A robot's lifting shaft is driven by a turning screw nut above the arm's deck. This part holds the nut and its motor. Datum: the shaft's axis and the deck; "behind" is toward the elbow.

- The deck has a 62 mm bore on the axis and may be tapped around it.
- Nut bearing: 42 mm diameter, 18 mm long, under a 54 mm flange with six M3 screws on 48 mm. The flange seats at height 57.
- A 45 mm pulley hangs under the nut. Its belt runs at heights 28.5 to 37.5.
- Motor: axis 68.8 mm behind, 0.7 kg, on a 42 × 61 mm plate whose underside is at height 49. Four M4 screws on 25 × 50 mm; the plate slides to tension the belt. The motor's pulley is 38 mm across.
- A gear block stands 45 to 81 mm behind, 26 mm high. The M4 screw that tensions its own belt pushes forward against this part, 34 mm behind, at height 16.2 and 26.5 mm to the left as seen from the elbow.
- Thrust 400 N; end-stop blow 4 kN downward, estimated.
- 300 a year.

The nut must line up with the bore below it, so pilot and nut seat belong in one piece and one set-up. I mill it from a 6061 block. The pilot is 3 mm long in the deck's 62 mm bore. Above it a 60 mm bell with 4 mm walls rises to 57 mm. The front half of the wall has π·28·4 = 352 mm², and the two straight sides, which run back to 34 mm, add 2·34·4 = 272 mm². The centroid of the two together lies only 2.7 mm ahead of the axis, so a 4 kN blow is 4000/624 = 6.4 MPa, and with the bending about 8 MPa at the rear edges.

The bell is open at the back for the belt. Its 52 mm room leaves about 2 mm around the belt on the pulley.

The motor's shelf grows out of the same block and ends at 32 mm, above the gear block. A 40 mm fork lets the motor be lowered in with its pulley on. A boss over the shelf takes an M4 screw that pushes the plate back to tension the belt. The shelf is 10 mm thick, so its blind threads leave only 1.1 mm of floor and must be drilled flat-bottomed.

The model, in FreeCAD:

```python
"""Screw nut bracket. A bell, open at the back, that centres the screw nut over the deck's bore; its forked shelf carries the lift motor."""

import math
import FreeCAD as App
import Part
from FreeCAD import Vector


def sin(angle):
    return math.sin(math.radians(angle))


def cos(angle):
    return math.cos(math.radians(angle))


def polar(radius, angles, x=0):
    return [(x + radius * cos(a), radius * sin(a)) for a in angles]


def circle_of(diameter, count, start=0, x=0):
    return polar(diameter / 2, [start + 360 * k / count for k in range(count)], x)


def grid(xs, ys):
    return [(x, y) for x in xs for y in ys]


OUTER_REACH = 175
OVERTRAVEL = 2
STROKE = 150
LEAD_IN = 0.5
PITCH = {3: 0.5, 4: 0.7, 5: 0.8, 8: 1.25}
CLEARANCE = {3: 3.4, 4: 4.5, 5: 5.5, 8: 9}
THREAD_DEPTH = {3: 7, 4: 8.5, 5: 10, 8: 13}
FIT = 0.02  # off a pilot's diameter
BELT_PITCH = 3
LIFT_BELT = dict(small=36, large=48, teeth=88, width=9, z=33, set_screw=(4, 5))


def pitch_radius(teeth):
    return teeth * BELT_PITCH / (2 * math.pi)


def centres(belt):
    """The distance between the pulleys that gives the belt its stock length."""
    small, large, length = pitch_radius(belt["small"]), pitch_radius(belt["large"]), belt["teeth"] * BELT_PITCH
    distance = length / 2
    for _ in range(30):
        lean = math.asin((large - small) / distance)
        distance = (length - math.pi * (large + small) - 2 * lean * (large - small)) / (2 * math.cos(lean))
    return distance


LIFT_MOTOR_X = OUTER_REACH - centres(LIFT_BELT)
DECK_Z = 271
NOSE_END = -63
BOWL_BORE = 62
BELL_SCREWS = polar(35.5, (-100, -40, 40, 100))
QUILL_L = 358
QUILL_TIP = 124 - DECK_Z
QUILL_PLAIN = 40
NUT_RING_D = 42
NUT_FLANGE_T = 4
NUT_RING_L = 18
NUT_SCREWS, NUT_PROUD = circle_of(48, 6, 30), 6
COLLAR_T = 10
LOWER_COLLAR, UPPER_COLLAR = QUILL_TIP + QUILL_PLAIN - COLLAR_T, QUILL_TIP + QUILL_L - COLLAR_T
NOSE_L = 16
BUFFER_T = 8
TOP_STOP = NOSE_END - NOSE_L - LOWER_COLLAR - COLLAR_T
LIFT_UP = TOP_STOP - OVERTRAVEL
BOTTOM_STOP = LIFT_UP - STROKE - OVERTRAVEL
SCREW_NUT_TOP = UPPER_COLLAR + BOTTOM_STOP - BUFFER_T
BELL_H = SCREW_NUT_TOP - NUT_PROUD - NUT_FLANGE_T
BELL_D, BELL_ROOM_D, BELL_FLANGE_D, BELL_FLANGE_T, BELL_PILOT_L, BELL_BLEND = 60, 52, 81, 5, 3, 11
BELL_BACK, BOSS_BACK, SHELF_BACK, SHELF_LOW, SHELF_TOP = -34, -37, -88, 32, 49  # the lift motor's shelf
BELL_CEILING = BELL_H - NUT_RING_L
PLATE_SLOTS = grid((-12.5, 12.5), (-25, 25))
SHELF_THREAD = 7.5
FORK_W, FORK_AHEAD, FORK_R = 40, 23, 6.5  # the gap under a motor, from its axis forward
TENSION_DEPTH = 12.5
TENSION_Z = 4.2
DOWN = Vector(0, 0, -1)


def holes(points, z, diameter, depth, way=DOWN):
    return [Part.makeCylinder(diameter / 2, depth, Vector(x, y, z), way) for x, y in points]


def tapped_holes(points, z, size, depth=None, way=DOWN):
    """Blind threads, drilled two pitches deeper than they are tapped."""
    depth = depth or THREAD_DEPTH[size]
    return (holes(points, z, size, depth, way)
            + holes(points, z, size - PITCH[size], depth + 2 * PITCH[size], way))


def line(start, end):
    return Part.LineSegment(Vector(*start), Vector(*end)).toShape()


def arc(start, middle, end):
    return Part.Arc(Vector(*start), Vector(*middle), Vector(*end)).toShape()


def rounded_strip(back, front, width, radius):
    """From x = back to x = front, with round corners at the front."""
    x, y = front - radius, width / 2
    if 2 * radius < width:
        flat, reach = y - radius, radius * cos(45)
        nose = [
            arc((x, -y), (x + reach, -flat - reach), (front, -flat)),
            line((front, -flat), (front, flat)),
            arc((front, flat), (x + reach, flat + reach), (x, y)),
        ]
    else:
        nose = [arc((x, -y), (front, 0), (x, y))]
    return Part.Face(Part.Wire(
        [line((back, -y), (x, -y))] + nose + [line((x, y), (back, y)), line((back, y), (back, -y))]
    ))


def bell_plan():
    return rounded_strip(SHELF_BACK, BELL_D / 2, BELL_D, BELL_D / 2)


def bell_foot_plan():
    """The bell's plan and its round flange, blended where they meet."""
    y, radius = BELL_D / 2, BELL_FLANGE_D / 2
    # the centre of the blend
    blend_y = y + BELL_BLEND
    blend_x = -math.sqrt((radius + BELL_BLEND) ** 2 - blend_y ** 2)
    middle = (math.atan2(-blend_y, -blend_x) - math.pi / 2) / 2
    mid_x, mid_y = blend_x + BELL_BLEND * math.cos(middle), blend_y + BELL_BLEND * math.sin(middle)
    share = radius / (radius + BELL_BLEND)
    end_x, end_y = blend_x * share, blend_y * share
    return Part.Face(Part.Wire([
        line((SHELF_BACK, -y), (blend_x, -y)),
        arc((blend_x, -y), (mid_x, -mid_y), (end_x, -end_y)),
        arc((end_x, -end_y), (radius, 0), (end_x, end_y)),
        arc((end_x, end_y), (mid_x, mid_y), (blend_x, y)),
        line((blend_x, y), (SHELF_BACK, y)),
        line((SHELF_BACK, y), (SHELF_BACK, -y)),
    ]))


SHELF_MOTOR_X = LIFT_MOTOR_X - OUTER_REACH
SHELF_SCREWS = [(SHELF_MOTOR_X + x, y) for x, y in PLATE_SLOTS]

# the pilot, with its seam in the open back
pilot_r = (BOWL_BORE - FIT) / 2
pilot = Part.makeCylinder(pilot_r, BELL_PILOT_L - LEAD_IN, Vector(0, 0, LEAD_IN - BELL_PILOT_L)).fuse(
    Part.makeCone(pilot_r - LEAD_IN, pilot_r, LEAD_IN, Vector(0, 0, -BELL_PILOT_L))
)
pilot.rotate(Vector(0, 0, 0), Vector(0, 0, 1), 180)

bell = bell_plan().extrude(Vector(0, 0, BELL_H))
bell = bell.fuse(bell_foot_plan().extrude(Vector(0, 0, BELL_FLANGE_T))).removeSplitter()
bell = bell.fuse(pilot).removeSplitter()

for x, z, height in ((BELL_BACK, 0, SHELF_LOW), (BOSS_BACK, SHELF_TOP, BELL_H)):
    bell = bell.cut(Part.makeBox(-SHELF_BACK, BELL_FLANGE_D, height, Vector(x + SHELF_BACK, -BELL_FLANGE_D / 2, z)))

room = rounded_strip(SHELF_BACK, BELL_ROOM_D / 2, BELL_ROOM_D, BELL_ROOM_D / 2)
room.translate(Vector(0, 0, -BELL_PILOT_L))
bell = bell.cut(room.extrude(Vector(0, 0, BELL_PILOT_L + BELL_CEILING)))
fork = rounded_strip(SHELF_BACK, SHELF_MOTOR_X + FORK_AHEAD, FORK_W, FORK_R)
bell = bell.cut(fork.extrude(Vector(0, 0, SHELF_TOP)))

cutters = holes([(0, 0)], BELL_H, NUT_RING_D, NUT_RING_L)
cutters.append(Part.makeCone(NUT_RING_D / 2, NUT_RING_D / 2 + LEAD_IN, LEAD_IN, Vector(0, 0, BELL_H - LEAD_IN)))
cutters += holes(BELL_SCREWS, BELL_FLANGE_T, CLEARANCE[4], BELL_FLANGE_T)
cutters += tapped_holes(NUT_SCREWS, BELL_H, 3)
cutters += tapped_holes(SHELF_SCREWS, SHELF_TOP, 4, SHELF_THREAD)
cutters += tapped_holes([(BOSS_BACK, 0)], SHELF_TOP + TENSION_Z, 4, TENSION_DEPTH, Vector(1, 0, 0))
for cutter in cutters:
    bell = bell.cut(cutter)

result = bell.removeSplitter()
Part.show(result)
```
